Behind the suction opening of a floor robot, 80 mm wide and flared to 81.7 at the underside of the mouth plate, a lip must stop dirt from passing under the machine.

Heights in mm above the floor:
- The lip hangs through a slot in the mouth plate, 84.4 long and 1.2 wide, from 5 to 6.8.
- Above the slot is a recess 90 long and at least 1.2 wide, which the robot's belly closes at 10.
- It must touch a hard floor, and fold away over door strips 4 high, in both driving directions.
- The drive gives about 6 N in all, so the drag must be small.
- It must stay in place without play in height, and be replaceable when the plate is off.
- Dry rooms, grit and hair; 400 hours.
- One per robot, 100,000 a year.

A lip that folds both ways and touches the floor lightly can be a flat strip, so I cut it from 0.5 mm EPDM sheet on a steel-rule die. No mould is needed.

The hanging part is 84 mm wide, which covers the flared opening with just over 1 mm to spare at each end. It hangs 6 mm below the plate, 1 mm more than the floor is away. At that free length, with rubber of about 3 MPa, it pushes back with roughly 3 x 84 x 0.5³ / (4 x 6³) = 0.04 N for each millimetre that it is bent, which is light. Folded over a 4 mm strip, it fills half of the 1 mm under the plate; that is to be tested.

At the top the strip widens by 2.7 mm on each side. These shoulders rest on the recess floor at 6.8 mm, and the belly at 10 mm presses on the strip's upper edge. It is held in height without glue or screws, and drops out when the plate is removed. The lower corners are rounded by 0.5 mm.

The reasons for three of the sizes:
- If the lip only just reached the floor, a few tenths of tolerance or wear would leave a gap under it. So its lower edge is drawn 1 mm below the floor. On a hard floor it then leans aside by 3.3 mm, as 5² + 3.3² = 6², which takes about 0.1 N. To flip over when the robot reverses, it has to buckle, at about 20 x 3 x 84 x 0.5³ / 12 / 6² = 1.5 N. That costs a quarter of the drive for a moment.
- Folded into 1 mm, the lip is bent to a radius of 1 mm at most. With 1 mm sheet that would take 3 x 84 x 1³ / 12 / 1 = 21 N mm, so the door strip would press on the 6 mm long lip with at least 3.5 N. As rubber's friction is nearly 1, this would drag with more than half of the drive's 6 N, and sheet that is any thicker than 1 mm would jam. So the sheet is 0.5 mm thick: it takes an eighth of the moment, and leaves 0.5 mm free. The door strip then presses with at least 3.5 / 8 = 0.4 N, and even double that drags with only a seventh of the drive.
- If the shoulders were exactly as high as their room, 3.2 mm, a strip that is cut a little short would have play. So the upper edge is drawn 0.3 mm higher, and the belly squeezes the shoulders, which bow a little in the recess. Between them nothing holds the strip up, so the lip is pushed down by the same 0.3 mm. Once fitted it hangs 6.3 mm below the plate, and leans aside by 3.8 mm instead of 3.3, as 5² + 3.8² = 6.3². None of the forces above grows by this, as a longer lip is softer.

The model, in FreeCAD:

```python
"""Scraper, drawn lying flat: y is the height above the floor, z the thickness."""

import FreeCAD as App
import Part
from FreeCAD import Vector

BELLY = 10
MOUTH_Z = 5

SCRAPER_L, SCRAPER_T, MOUTH_FLOOR = 84, 0.5, MOUTH_Z + 1.8
FLOOR_LAP, SQUEEZE = 1, 0.3  # drawn free: the lip reaches below the floor, and the upper edge into the belly


def scraper_plan():
    x = SCRAPER_L / 2
    right = [(x, -FLOOR_LAP), (x, MOUTH_FLOOR), (x + 2.7, MOUTH_FLOOR), (x + 2.7, BELLY + SQUEEZE)]
    corners = right + [(-c[0], c[1]) for c in right[::-1]]
    return Part.Face(Part.makePolygon([Vector(*c, 0) for c in corners + corners[:1]]))


scraper = scraper_plan().extrude(Vector(0, 0, SCRAPER_T))

# the two upright edges at the ends of the lip
lip_corners = [
    e for e in scraper.Edges
    if abs(e.CenterOfMass.y + FLOOR_LAP) < 0.01 and abs(e.CenterOfMass.z - SCRAPER_T / 2) < 0.01
]

result = scraper.makeFillet(0.5, lip_corners)
Part.show(result)
```
